A needle carriage rides on a round motor rod, which does not stop it from turning. A guide shoe in a parallel channel rail must do that, quietly and without grease, at 100 mm/s over 80 mm of travel. The anodised aluminium channel is 14 mm wide and 2.8 mm high inside, with a mouth 10 mm wide between its lips; 134 mm of its length is clear. The carriage's mounting face lies 4.3 mm above the channel's floor and takes two M2 screws, 24 mm apart along the rail, put in from the channel's side. The needle's thrust can tip the carriage with up to 235 N mm. The shoe's front end also meets a rubber buffer as the forward stop. Make 12 a year.

Dry sliding on anodised aluminium points to acetal, which needs no grease and mills cleanly. All running faces are cut in one set-up, the shoulders with a T-slot cutter, so they are parallel.

The section is a T. Its head is 13.8 x 2.6 mm and has 0.1 mm of play all round in the channel. The stem is 9.4 mm wide and clears the lips by 0.3 mm a side, so only the head guides. The height is 4.2 mm, which brings the stem to the carriage's face.

Length keeps the tipping forces low: over 36 mm, 235 N mm is 6.5 N at each end. With the travel it uses 116 mm of the 134 mm available. The screw heads are sunk 2.2 mm into the back, clear of the channel's floor. The head's corners are rounded by 1 mm.

The part in CadQuery (millimetres):

```python
"""Slider. Lies along x with its back on z = 0."""

import cadquery as cq

LOW = (True, True, False)
RAIL_W = 17
RAIL_T = 5.5
RAIL_Y = -17
RAIL_WALL, RAIL_LIP, RAIL_MOUTH = 1.5, 1.2, 10
BRACKET_Y = (-11.2, 4.5, 24.5)
SLIDER_L, SLIDER_R, SLIDER_PLAY, SLIDER_HOLES, SLIDER_GRIP = 36, 1, 0.1, (-12, 12), 2
SLIDER_SINK = BRACKET_Y[0] - SLIDER_GRIP - RAIL_Y - RAIL_WALL - SLIDER_PLAY


def slider_sizes():
    """Width and thickness of the slider's head, width of its stem, and its whole height."""
    return (RAIL_W - 2 * RAIL_WALL - 2 * SLIDER_PLAY, RAIL_T - RAIL_LIP - RAIL_WALL - 2 * SLIDER_PLAY,
            RAIL_MOUTH - 0.6, BRACKET_Y[0] - RAIL_Y - RAIL_WALL - SLIDER_PLAY)


head_w, head_t, stem_w, high = slider_sizes()
slider = (
    cq.Workplane("XY")
    .box(SLIDER_L, head_w, head_t, centered=LOW)
    .edges("|Z").fillet(SLIDER_R)
    .union(cq.Workplane("XY").box(SLIDER_L, stem_w, high, centered=LOW))
    .faces("<Z").workplane(origin=(0, 0, 0))
    .pushPoints([(x, 0) for x in SLIDER_HOLES])
    .cboreHole(2 * 1.1, 2 * 2.1, SLIDER_SINK)
)

result = slider
```
